Air and dirt, 3.5 L/s, must rise from a robot vacuum's floor mouth, 55 x 7.6 mm, and turn rearward into a dust bin that is lifted out from above. Taking the mouth's centre and the chassis floor's inner face as datum, the bin's inlet is 44 mm wide and 11 mm high, centred 24.5 mm up; the bin's front is 7.3 mm behind the mouth's centre at that height and leans forward by 6 degrees toward the top, and a 5 mm foam seal between duct and bin is to be squeezed to 3.5 mm. The floor has two 2.9 mm holes, 3.9 mm ahead of the centre and 37.5 mm to either side, and the front wall of the bin's well, which starts 1 mm behind the centre, has an opening for the duct, 37.5 mm high, 66.5 mm wide at the floor and 62.6 mm at its top. Make it for 60,000 robots a year.

Dirt falls back where air slows, so the duct must narrow as it rises. It is a flat ABS shaft with 2 mm walls, about 500 mm² inside at the floor and 360 mm² at the lower edge of its outlet. With 3.5 L/s the air speeds up from 7 to nearly 10 m/s.

The back wall leans 6 degrees, parallel to the bin, and lies 3.5 mm from it, so the foam is squeezed evenly and lets go as the bin is lifted. The outlet matches the bin's inlet, 44 x 11 mm, so no step collects fluff. A side core forms it; the rest draws straight down.

At the floor the shaft is 60 mm wide and covers the mouth with a little room to spare. Two bosses beside it, tied to its walls by short webs, take 2.6 mm screws from under the floor. The roof's edges are rounded.

CAD program (FreeCAD, mm):

```python
"""Intake duct, drawn where it stands in the robot: x points to the rear, and z up from the ground.
The mouth's centre lies at x = -18.1, y = 0, and the floor's inner face at z = 14.5."""

import FreeCAD as App
import Part
from FreeCAD import Vector
from math import copysign, radians, sqrt, tan

SIDES = (-1, 1)


def pair(x, y):
    """A place on the left side, and its twin on the right."""
    return [(x, side * y) for side in SIDES]


DRAFT = 1
PIN_DRAFT = 0.55
LEAD_IN = 0.3
PILOT = {2.2: 1.7, 2.6: 2.05, 3: 2.35}  # thread-forming screws
BOSS = {2.2: 4.8, 2.6: 5.8, 3: 6.6}
BASE = 12
WALL = 2.5
FLOOR = BASE + WALL
INTAKE_SCREWS = pair(-22, 37.5)
DUCT_FRONT = -24.6
DUCT_BACK = -14.3
DUCT_W = 60
DUCT_TOP = 51
INLET_W = 44
INLET_H = 11
INLET_Z = 39
BIN_WEDGE = 6


def lean(height, draft=DRAFT):
    """How far a drafted wall leans over that height."""
    return abs(height) * tan(radians(draft))


def rounded(front, back, width, r, z):
    """A rectangle with round corners, as a wire at the height z."""
    y = width / 2
    k = r * (1 - sqrt(0.5))
    points = [
        Vector(front + r, -y, z), Vector(back - r, -y, z),
        Vector(back, -y + r, z), Vector(back, y - r, z),
        Vector(back - r, y, z), Vector(front + r, y, z),
        Vector(front, y - r, z), Vector(front, -y + r, z),
    ]
    middles = [
        Vector(back - k, -y + k, z), Vector(back - k, y - k, z),
        Vector(front + k, y - k, z), Vector(front + k, -y + k, z),
    ]
    edges = []
    for i, middle in enumerate(middles):
        start, end, after = points[2 * i], points[2 * i + 1], points[(2 * i + 2) % 8]
        edges.append(Part.LineSegment(start, end).toShape())
        edges.append(Part.Arc(end, middle, after).toShape())
    return Part.Wire(edges)


def block(x, y, length, width, root, tip):
    """A rib, length by width at the root; it narrows toward the tip."""
    height = tip - root
    inset = lean(height)
    a, b = length / 2, width / 2
    wedge = Part.makeWedge(-a, 0, -b, -b + inset, -a + inset, a, height, b, b - inset, a - inset)
    return wedge.rotated(Vector(0, 0, 0), Vector(1, 0, 0), 90).translated(Vector(x, y, root))


def post(x, y, d, root, tip):
    """A round boss, d across at the tip."""
    return Part.makeCone(d / 2 + lean(tip - root), d / 2, tip - root, Vector(x, y, root))


def bore(x, y, d, mouth, end, lead=LEAD_IN, draft=0):
    """A hole with a lead-in at the mouth; with draft, d is its mean size."""
    depth = end - mouth - lead
    taper = lean(depth, draft) / 2
    entry = Part.makeCone(d / 2 + taper + lead, d / 2 + taper, lead, Vector(x, y, mouth))
    pin = Part.makeCone(d / 2 + taper, d / 2 - taper, depth, Vector(x, y, mouth + lead))
    return entry.fuse(pin)


def duct_body(inset):
    """Its back leans as the bin's front does. It narrows from 500 to 360 mm2, so that 3.5 L/s rise in it at 7 to 10 m/s."""
    top = DUCT_TOP - inset
    sections = []
    for z in (FLOOR, top):
        front = DUCT_FRONT + lean(z - FLOOR) + inset
        back = DUCT_BACK - (z - INLET_Z) * tan(radians(BIN_WEDGE)) - inset
        sections.append(rounded(front, back, DUCT_W - 2 * (lean(z - FLOOR) + inset), 3.2 - inset, z))
    body = Part.makeLoft(sections, True, True)
    return body.makeFillet(2.8 - inset, [e for e in body.Edges if e.CenterOfMass.z > top - 0.01])


def inlet_window(x):
    """The window in the duct's back and in the bin's front, as a side core forms it."""
    window = Part.makeBox(10, INLET_W, INLET_H, Vector(x - 5, -INLET_W / 2, INLET_Z - INLET_H / 2))
    return window.makeFillet(2, [e for e in window.Edges if e.BoundBox.XLength > 1])


ribs = [block(x + 1, copysign(DUCT_W / 2 + 2.5, y), 1.6, 7, FLOOR, FLOOR + 7) for x, y in INTAKE_SCREWS]
bosses = [post(x, y, BOSS[2.6], FLOOR, FLOOR + 8) for x, y in INTAKE_SCREWS]
part = duct_body(0).multiFuse(ribs + bosses).removeSplitter()
for x, y in INTAKE_SCREWS:
    part = part.cut(bore(x, y, PILOT[2.6], FLOOR, FLOOR + 6.8, draft=PIN_DRAFT))
part = part.cut(duct_body(2))
part = part.cut(inlet_window(DUCT_BACK + 1))

result = part
Part.show(result)
```
